This is the sliding, air-carrying core of a spring plunger that holds a vacuum cup. Heights are from the sleeve's lower end, with the plunger extended. The sleeve guides it in a Ø6.5 mm bore from 0 to 4 mm and a Ø5 mm bore from 19 to 21.2 mm, and both guides may close by almost 0.1 mm when fitted. A spring, Ø5.4 mm inside, bears up against the second guide at 19 mm and is 16 mm long here. The stroke is 9 mm upward, to a stop on the sleeve's end. Above the sleeve, at 22 mm, sits a head with a Ø5 mm mouth 4 mm deep, then 1.2 mm at Ø4.2 mm to clear a thread's run-out, and an M4 thread beyond. Anaerobic compound in the mouth and thread locks the head and keeps it airtight, and a hexagon on the head takes the torque of the air fitting above it. Below, a cup nipple screws in with an M5 stud 6 mm long. Spanner torque must not pass through the slim part. The cup pulls sideways with 2.2 N, 40 mm below the sleeve. Vacuum needs a 2 mm passage. Make 1,200 a year.

Two running diameters do the guiding: Ø6.38 mm below and Ø4.9 mm above, which leave 0.12 and 0.10 mm for the guides to close. Both are turned to h8, never over size, because the upper guide may take up nearly all of its play. The step between them lies 3 mm inside the sleeve, 16 mm under the upper guide, and carries the spring.

The foot is Ø8.5 × 8 mm and starts 9 mm below the sleeve, so it is the upper stop. Two flats 7 mm apart take a spanner while the nipple is tightened into the M5 thread, which is 7.2 mm deep. The plain stem runs 4 mm into the head, ahead of 6 mm of M4 thread, and, with compound filling the 0.1 mm of play, keeps bending out of that thread. The head is screwed down to the stem's shoulder by hand and held by the compound, because a spanner on it would twist the stem.

At the step the side pull bends the stem with about 84 N·mm. On Ø4.9 mm with a 2.5 mm bore that is 8 MPa.

Free-cutting steel suits the long turning and drilling. The passage is Ø2 mm, opened to Ø2.5 mm for the lower 27 mm, and is drilled from both ends. Both running diameters are turned in one chucking, so they share an axis.

The part in OpenSCAD (millimetres):

```openscad
// Plunger rod, its foot standing on z = 0; the sleeve's lower end is at z = 17 with the plunger extended. Hollow, for the vacuum. The nipple goes into its foot, which a spanner holds by two flats, and the head onto its stem.

$fn = 96;
eps = 0.01;

TAP_DRILL = [[3, 2.5], [4, 3.3], [5, 4.2], [6, 5.0]];
DRILL_POINT = 140;  // carbide drills
LEAD_IN = 0.4;  // chamfer on mouths and shaft ends
EDGE = 0.2;  // chamfer on thin-walled turned pieces
PORT = 5;  // every air port is M5
SLEEVE_L = 22;
STROKE = 9;
ROD_D = 6.5;
FOOT_D = 8.5;
FOOT_L = 8;
FOOT_AF = 7;
STEM_D = 5;
STEM_PILOT = 4;
STEM_THREAD = 4;
STEM_THREAD_L = 6;
ROD_GUIDED = 3;
// room for the sleeve's two guides to close when fitted
ROD_PLAY = 0.12;
STEM_PLAY = 0.1;
// vacuum passage
ROD_BORE = 2;
ROD_WIDE_BORE = 2.5;
ROD_WIDE_DEPTH = 27;
FOOT_THREAD = 7.2;
FOOT_DRILLED = 8.5;
ROD_STEP = FOOT_L + STROKE + ROD_GUIDED;
ROD_SHOULDER = FOOT_L + STROKE + SLEEVE_L + STEM_PILOT;
ROD_L = ROD_SHOULDER + STEM_THREAD_L;

function point_depth(d) = d / 2 / tan(DRILL_POINT / 2);

// The corners of one diameter from z0 to z1, with a chamfer at either end.
function step(d, z0, z1, start = 0, end = 0) = concat(
    start > 0 ? [[d - 2 * start, z0], [d, z0 + start]] : [[d, z0]],
    end > 0 ? [[d, z1 - end], [d - 2 * end, z1]] : [[d, z1]]
);

// A round piece, from the [diameter, z] corners of its half section.
module turned(points) {
    rotate_extrude()
        polygon([for (p = points) [p[0] / 2, p[1]]]);
}

// The solid of a drilled hole that goes down from z = 0, with its thread and its drill point.
module blind_hole(d, depth, thread = 0, thread_depth = 0) {
    mouth = thread > 0
        ? [[thread, eps], [thread, -thread_depth], [d, -thread_depth]]
        : [[d, eps]];
    turned(concat([[0, eps]], mouth, [[d, -depth], [0, -depth - point_depth(d)]]));
}

ROD_OUTSIDE = concat(
    step(FOOT_D, 0, FOOT_L, LEAD_IN, EDGE),
    step(ROD_D - ROD_PLAY, FOOT_L, ROD_STEP, end = 0.1),
    step(STEM_D - STEM_PLAY, ROD_STEP, ROD_SHOULDER),
    step(STEM_THREAD, ROD_SHOULDER, ROD_L, end = LEAD_IN)
);

module rod() {
    difference() {
        turned(concat([[0, 0]], ROD_OUTSIDE, [[0, ROD_L]]));
        for (side = [-1, 1])
            translate([0, side * (FOOT_AF + 2) / 2, FOOT_L / 2])
                cube([FOOT_D, 2, FOOT_L + 2 * eps], center = true);
        translate([0, 0, -eps])
            cylinder(d = ROD_BORE, h = ROD_L + 2 * eps);
        rotate([180, 0, 0]) {
            blind_hole(lookup(PORT, TAP_DRILL), FOOT_DRILLED, PORT, FOOT_THREAD);
            blind_hole(ROD_WIDE_BORE, ROD_WIDE_DEPTH);
        }
    }
}

rod();
```
